This part joins a thin plastic dome to a drone's frame, so that the dome comes off by hand for each battery change. Take the craft's vertical axis and the top of the frame's 2 mm upper plate as datum. The dome's inside is a sphere of 125 mm radius centred 4 mm above the plate; lower than 9.7 mm above the plate it flares outward, to a rim 4 mm above the plate. Its outside must stay unmarked. An M3 thumb screw comes up from below at 115 mm radius, through a 9 mm hole in the plate, and its tip ends 4 mm above the datum. Under that hole, 2.6 mm below the datum, is the top of a post with a 3.6 mm hole for the screw, which must take the screw's squeeze because the plate would bend. The load is the dome and its antennas in a 3 g landing. Eighty are needed a year.

The screw's pull has to reach the post without touching the plate. An 8 mm foot therefore passes through the 9 mm hole and stands on the post, while the body stays 0.8 mm above the plate.

A brass M3 insert is melted into the foot, where a 4 mm bore leaves 2 mm of wall. Above it a 3.6 mm hole runs right through, so the screw's tip never bottoms.

The body is 14 mm wide and 19.2 mm high, and starts 109 mm from the axis. Its outer face is part of a 124.9 mm sphere, which leaves 0.1 mm for glue from 9.7 mm above the datum to the top, and no screw through the dome. Lower down, the dome flares away from the face. The glued patch is about 10.3 x 14 mm, or 144 mm². Dome and antennas weigh less than 0.2 kg, so a 3 g landing puts under 6 N on it even if one block carried it all: about 0.04 N/mm², which any structural glue holds. PA12 printed from powder gives the spherical face and the foot in one piece without tooling.

CAD program (build123d, mm):

```python
"""Dome block."""

from build123d import *

M3_CLEAR = 3.4
EDGE = 0.3
ARM_Z = 394  # plane of arms and booms
PLATE_T = 2
ROOT_H = 16  # tube axis to centre plate
UPPER_BOTTOM = ARM_Z + ROOT_H
UPPER_TOP = UPPER_BOTTOM + PLATE_T
WALL_PLAY = 0.6
INSERT_D, INSERT_L = 4, 4  # heat-set insert M3
DOME_R = 126
DOME_T = 1
DOME_Z = UPPER_TOP + 4  # the gap under the rim lets the cooling air out
DOME_SCREW_R = 115
BLOCK_W, BLOCK_H, BLOCK_R, GLUE = 14, 20, 109, 0.1
BLOCK_LIFT = 0.8
FOOT_D = 8
FOOT_L = PLATE_T + WALL_PLAY
PEG_AT = (114, 11)
PEG_D = 7.7
PEG_TIP = 2
PEG_L = 8
BASE = (Align.CENTER, Align.CENTER, Align.MIN)
HANG = (Align.CENTER, Align.CENTER, Align.MAX)
pegged = False

extra = PEG_AT[1] + PEG_D / 2 + 1 - BLOCK_W / 2 if pegged else 0
with BuildPart() as block:
    with BuildSketch(Plane.XY.offset(BLOCK_LIFT)):
        with Locations((BLOCK_R + DOME_R / 2, extra / 2)):
            RectangleRounded(DOME_R, BLOCK_W + extra, 3)
    extrude(amount=BLOCK_H - BLOCK_LIFT)
    with Locations((0, 0, DOME_Z - UPPER_TOP)):
        Sphere(DOME_R - DOME_T - GLUE, rotation=(0, 0, 180), mode=Mode.INTERSECT)
    with Locations((DOME_SCREW_R, 0, -FOOT_L)):
        Cylinder(FOOT_D / 2, FOOT_L + BLOCK_LIFT, align=BASE)
    chamfer(block.edges().sort_by(Axis.Z)[0], EDGE)
    if pegged:
        with Locations((*PEG_AT, -PLATE_T)):
            Cylinder(PEG_D / 2, PLATE_T + BLOCK_LIFT, align=BASE)
            Cone(PEG_TIP / 2, PEG_D / 2, PEG_L - PLATE_T, align=HANG)
    with Locations((DOME_SCREW_R, 0, -FOOT_L)):
        Hole((M3_CLEAR + 0.2) / 2)
        Cylinder(INSERT_D / 2, INSERT_L + 1, align=BASE, mode=Mode.SUBTRACT)

result = block.part
```
